Users of a belt-joining machine lose the loose pin that holds the hooks, so a spare should travel on the machine.

Requirements, measured from the axis of one M4 screw in a flat, level deck:
- Hold one steel pin, 2.7 mm in diameter and 175 mm long, lying across the deck ahead of the screw.
- The pin goes in and out by hand, without tools.
- The screw has a button head 7.6 mm across.
- The deck runs 38 mm forward to its front edge. A jaw stands 9 mm behind the screw.
- The legs of a hoop, 155 mm apart, rise past the deck from 19 to 37 mm ahead of the screw. The hoop folds forward, clear of the deck.
- A belt passes 12 mm above the deck, and nothing may catch it.
- Workshop dust and oil.
- Quantity: 2,000 a year.

A spring strip can do this in one piece. It is hard spring steel, 0.3 mm thick and 12 mm wide, cut and formed on a multi-slide with 2 mm inside bends, nearly seven thicknesses.

From the screwed end the strip rises at 25°, turns over a hump and comes down at 20° to a lip that turns up again. The hump comes down to 2.4 mm over the deck, so it presses on a 2.7 mm pin. At 2.9 mm it would be 0.2 mm too high to touch the pin, which could then slide out endways when the machine is tilted or shaken. Unscrewed, the lip would reach 0.2 mm below the deck, so it stays pressed down while the clip is empty. With the pin in, the lip stands some 0.3 mm off the deck and still closes the way out.

The pin is longer than the gap between the hoop's legs, so the hoop is folded before the pin goes in or out under the lip. To let the pin pass, the lip bends up 2.9 mm over a free length of 20 mm. That takes about 6 N and stresses the strip to some 680 MPa, which hard strip takes. The upturned end guides the pin in. Over the pin the hump stands 3 mm high, well under the belt.

The pin lifts the hump by 0.27 mm, 11.9 mm from the screw's head, and is pressed with about 2.7 N. With a friction of 0.1 above and below, that holds 0.5 N endways, against a pin that weighs about 0.1 N.

CAD program (FreeCAD, mm):

```python
"""Leaf clip. From the screwed end, along x."""

import math

import FreeCAD as App
import Part
from FreeCAD import Vector

CLIP_W = 12
CLIP_T = 0.3
CLIP_HOLE_X = 5

CLIP_RUNS = ((14.5, 25), (4.8, -45), (7, 50), (4, 0))  # straight, then bend; the hump is lower than the pin, to press on it
CLIP_R = 2


def shift(point, heading, along, up):
    """The point moved along the sheet and square to it, in the xz plane."""
    c, s = math.cos(math.radians(heading)), math.sin(math.radians(heading))
    return point + Vector(along * c - up * s, 0, along * s + up * c)


def draw_side(points):
    """One side of the sheet: straights joined by arcs, from the first point."""
    edges = [Part.LineSegment(points[0], points[1]).toShape()]
    for start, middle, end, onward in zip(points[1::3], points[2::3], points[3::3], points[4::3]):
        edges.append(Part.Arc(start, middle, end).toShape())
        edges.append(Part.LineSegment(end, onward).toShape())
    return edges


# both sides of the sheet: the ends of each straight and the middle of each bend
place, heading = Vector(0, -CLIP_W / 2, 0), 0
lower = [place]
upper = [shift(place, heading, 0, CLIP_T)]
for run, angle in CLIP_RUNS:
    place = shift(place, heading, run, 0)
    lower.append(place)
    upper.append(shift(place, heading, 0, CLIP_T))
    if angle:
        rise = CLIP_T + CLIP_R if angle > 0 else -CLIP_R
        pivot = shift(place, heading, 0, rise)
        for turned in (heading + angle / 2, heading + angle):
            place = shift(pivot, turned, 0, -rise)
            lower.append(place)
            upper.append(shift(place, turned, 0, CLIP_T))
        heading += angle

profile = draw_side(lower)
profile.append(Part.LineSegment(lower[-1], upper[-1]).toShape())
profile += draw_side(upper[::-1])
profile.append(Part.LineSegment(upper[0], lower[0]).toShape())
clip = Part.Face(Part.Wire(profile)).extrude(Vector(0, CLIP_W, 0))

hole = Part.makeCylinder(2.25, CLIP_T, Vector(CLIP_HOLE_X, 0, 0))

result = clip.cut(hole)
Part.show(result)
```
